Under a boat's camera dome, this part carries the tilt motor and a sensor on a turning platform. The datum is the pan axis at the platform's top; x is to starboard, y forward. The platform is 44 mm across, with M2 threads at x = -6, y = ±10 and an 8 mm cable bore. The tilt axis runs along x, 22 mm up. The motor's face, 20 mm across, stands at x = -24 with M2 threads 6 mm fore and aft. A lug on the tilting head, 11 to 14 mm from that axis, spans 48 to 62° above forward when level, crosses the motor's mounting plane, and must stop at -10 and +80° of tilt. The motor's peak is 0.04 N m. The sensor hangs at platform level, 25 mm out at 145° from x. Spring arms pass at y = ±14 to ±20, from x = -12 to starboard, and stand on 5 mm spacers at x = -8. A fixed well, 57 mm across, rises to 4 mm. The dome's inner radius is 35.5 mm about the axes' crossing. 200 a year.

Floor, cheek, sensor tongue and end stops in one small piece would take several set-ups to mill, and 200 a year don't pay for a mould. Sintered nylon makes it in one go. All walls are 2.5 mm.

The floor is 27 mm wide, so it passes between the spring arms with 0.5 mm to spare on each side. The cheek stands behind the motor's face. Its top is a disc of 14 mm radius about the tilt axis, with a notch from 38 to 142°. That is the lug's own 14° plus 90° of travel, so the notch's ends are the stops. At the motor's peak the lug hits them with 0.04 / 0.0125 = 3.2 N.

The tongue carries the sensor under it, with a 2 mm hole for its lead; the motor's leaves its case to starboard of the cheek and runs straight to the bore, so the cheek's 4 mm hole is spare. The tongue reaches 27.7 mm from the pan axis. The cheek widens upward and reaches 27.8 mm at the well's top, and so clears the well by 0.7 mm.

The part in FreeCAD (millimetres):

```python
"""Camera yoke. A floor with a cheek for the tilt motor, and a tongue for the pan sensor. The ends of a notch in the cheek stop the cradle's lug. z = 0 is 13 below the platform's top."""

import math
import FreeCAD as App
import Part
from FreeCAD import Vector

EYE_Z = 35
PLATFORM_D, PLATFORM_Z, PLATFORM_BORE, YOKE_SCREWS, YOKE_T, YOKE_FLOOR = 44, (10.2, 13), 8, (-6, 10), 2.5, (7, 27)
GIMBAL_D = 20
GIMBAL_HOLES = (6, 5)
TILT_X = -24
SENSOR_R = 25
SENSOR_ANGLE = 145
TILT_RANGE, LUG_R, LUG_ANGLES = (-10, 80), (11, 14), (48, 62)  # the cradle's lug, from level toward the top

X, Z = Vector(1, 0, 0), Vector(0, 0, 1)


def cos(angle):
    return math.cos(math.radians(angle))


def sin(angle):
    return math.sin(math.radians(angle))


SIDES = (-1, 1)  # aft, forward
CASE_HOLES = [(side * GIMBAL_HOLES[0], 0) for side in SIDES]
YOKE_HOLES = [(YOKE_SCREWS[0], side * YOKE_SCREWS[1]) for side in SIDES]


def sector(inner, outer, start, end):
    """A piece of a ring, between two angles."""
    at = lambda r, angle: Vector(back, r * cos(angle), EYE_Z + r * sin(angle))
    middle = (start + end) / 2
    return Part.Face(Part.Wire([
        Part.Arc(at(inner, start), at(inner, middle), at(inner, end)).toShape(),
        Part.LineSegment(at(inner, end), at(outer, end)).toShape(),
        Part.Arc(at(outer, end), at(outer, middle), at(outer, start)).toShape(),
        Part.LineSegment(at(outer, start), at(inner, start)).toShape(),
    ]))


floor, (reach, width) = PLATFORM_Z[1], YOKE_FLOOR
back = TILT_X - YOKE_T

plate = Part.makeCylinder(PLATFORM_D / 2, YOKE_T, Vector(0, 0, floor))
plate = plate.common(Part.makeBox(PLATFORM_D, width, YOKE_T, Vector(reach - PLATFORM_D, -width / 2, floor)))  # the pan spring's arms pass on both sides
tongue = Part.makeBox(11, 7, YOKE_T, Vector(SENSOR_R - 3 - 11 / 2, -7 / 2, floor))
plate = plate.multiFuse([
    Part.makeBox(12, 16, YOKE_T, Vector(back, -8, floor)),
    tongue.rotated(Vector(0, 0, 0), Z, SENSOR_ANGLE),
])
holes = [
    Part.makeCylinder(1, YOKE_T, Vector(SENSOR_R * cos(SENSOR_ANGLE), SENSOR_R * sin(SENSOR_ANGLE), floor)),  # for the sensor's lead
    Part.makeCylinder(PLATFORM_BORE / 2, YOKE_T, Vector(0, 0, floor)),
]
holes += [Part.makeCylinder(2.4 / 2, YOKE_T, Vector(x, y, floor)) for x, y in YOKE_HOLES]
for hole in holes:
    plate = plate.cut(hole)

corners = [(8, floor), (GIMBAL_D / 2, EYE_Z), (-GIMBAL_D / 2, EYE_Z), (-8, floor)]
points = [Vector(back, y, z) for y, z in corners]
cheek = Part.Face(Part.makePolygon(points + points[:1])).extrude(X * YOKE_T)
cheek = cheek.fuse(Part.makeCylinder(LUG_R[1], YOKE_T, Vector(back, 0, EYE_Z), X))
notch = sector(LUG_R[0] - 0.5, LUG_R[1] + 1, LUG_ANGLES[0] + TILT_RANGE[0], LUG_ANGLES[1] + TILT_RANGE[1])
cheek = cheek.cut(notch.extrude(X * YOKE_T))
for y, z in CASE_HOLES:
    cheek = cheek.cut(Part.makeCylinder(2.4 / 2, YOKE_T, Vector(back, y, EYE_Z + z), X))
cheek = cheek.cut(Part.makeCylinder(2, YOKE_T, Vector(back, 0, floor + YOKE_T + 4), X))  # spare: the motor's lead runs to starboard of the cheek

result = plate.fuse(cheek).removeSplitter()
Part.show(result)
```
